- The knob with which a gloved hand sets a chain hoist to up, neutral or down. Its direction must show the setting at a glance.
- Datum: the pivot, at the height of the knob's underside.
- Shaft: 9.8 mm in diameter, reaching 11 mm up. A 3 × 20 mm spring pin crosses both at 5.5 mm height.
- Travel: 30° each side of the middle, which points away from the lever's axis. A detent inside resists with roughly 0.1 N m.
- Toward the lever's axis, a handwheel stands 13 mm from the pivot.
- On the lever's face, 29 mm from the pivot and 48° each side of the middle, the heads of two nameplate rivets, 6.3 mm across, reach to 0.3 mm below the underside.
- Rain, dust, knocks; seen by every user.
- 6,000 a year.

A pointer tells the setting better than a round knob, so a single blade grows from a small hub. The blade reaches 37 mm from the pivot. Pushed at 28 mm, the detent's 0.1 N m takes about 4 N, easy in a glove.

The blade rises to 20 mm over its outer 18 mm, where the finger pushes, then slopes down to the hub. It is 6 mm thick at the foot and narrows to 5 mm, which is the draft. Its underside is 1 mm above the hub's, so it swings 1.3 mm higher than the rivet heads, and at the end of its travel it stops 2.7 mm to the side of them.

The hub is 21 mm across. That leaves 2.5 mm to the handwheel and lets the 20 mm pin end just inside the surface. The bore is 10 mm, with 5.5 mm of wall round it.

Blade, hub and draft all release in one direction, so zinc die casting gives the shape in one shot. Bore and pin hole are drilled for a true fit. The zinc is coated against weather.

The model, in OpenSCAD:

```openscad
// Selector.

$fn = 96;

SELECTOR_R = 10.5;
SELECTOR_H = 11;
SELECTOR_D = 10;
SELECTOR_PIN = 3;
BLADE = [[6, 1], [37, 1], [37, 20, 3], [19, 20, 3], [11, 10], [6, 10]];
BLADE_T = 6;

eps = 0.01;

function unit(v) = v / norm(v);
function xy(c) = [c[0], c[1]];

// The arc of radius r that rounds corner b between its neighbours a and c.
function rounded(a, b, c, r) =
    let (
        u = unit(a - b),
        v = unit(c - b),
        half = acos(u * v) / 2,
        centre = b + unit(u + v) * r / sin(half),
        start = b + u * r / tan(half) - centre,
        from = atan2(start[1], start[0]),
        sweep = -sign(cross(u, v)) * (180 - 2 * half),
        steps = ceil($fn / 4)
    )
    [for (i = [0:steps]) centre + r * [cos(from + sweep * i / steps), sin(from + sweep * i / steps)]];

// A face from corners [x, y] or [x, y, radius].
module outline(corners) {
    n = len(corners);
    polygon([
        for (i = [0:n - 1])
            let (c = corners[i])
            each len(c) == 3
                ? rounded(xy(corners[(i + n - 1) % n]), xy(c), xy(corners[(i + 1) % n]), c[2])
                : [c]
    ]);
}

// A round body about z from corners [r, z].
module turned(profile) {
    rotate_extrude() outline(profile);
}

// A rounded block on z = 0 whose sides lean inwards by taper degrees.
module tapered_block(width, length, r, height, taper) {
    hull()
        for (x = [-1, 1], y = [-1, 1])
            translate([x * (width / 2 - r), y * (length / 2 - r), 0])
                cylinder(h = height, r1 = r, r2 = r - height * tan(taper));
}

module blade() {
    intersection() {
        rotate([90, 0, -90])
            linear_extrude(2 * BLADE_T, center = true)
                outline(BLADE);
        tapered_block(BLADE_T, 2 * BLADE[1][0] - 0.2, 2, 25, 1.5);
    }
}

module selector_casting() {
    turned([[0, 0], [SELECTOR_R - 0.1, 0], [SELECTOR_R, BLADE[0][1]], [SELECTOR_R - 0.3, SELECTOR_H, 1], [0, SELECTOR_H]]);
    blade();
}

module selector() {
    difference() {
        selector_casting();
        translate([0, 0, -eps])
            cylinder(h = SELECTOR_H + 2 * eps, d = SELECTOR_D);
        translate([0, 0, SELECTOR_H / 2])
            rotate([0, 90, 0])
                cylinder(h = 2 * SELECTOR_R + 2, d = SELECTOR_PIN, center = true);
    }
}

selector();
```
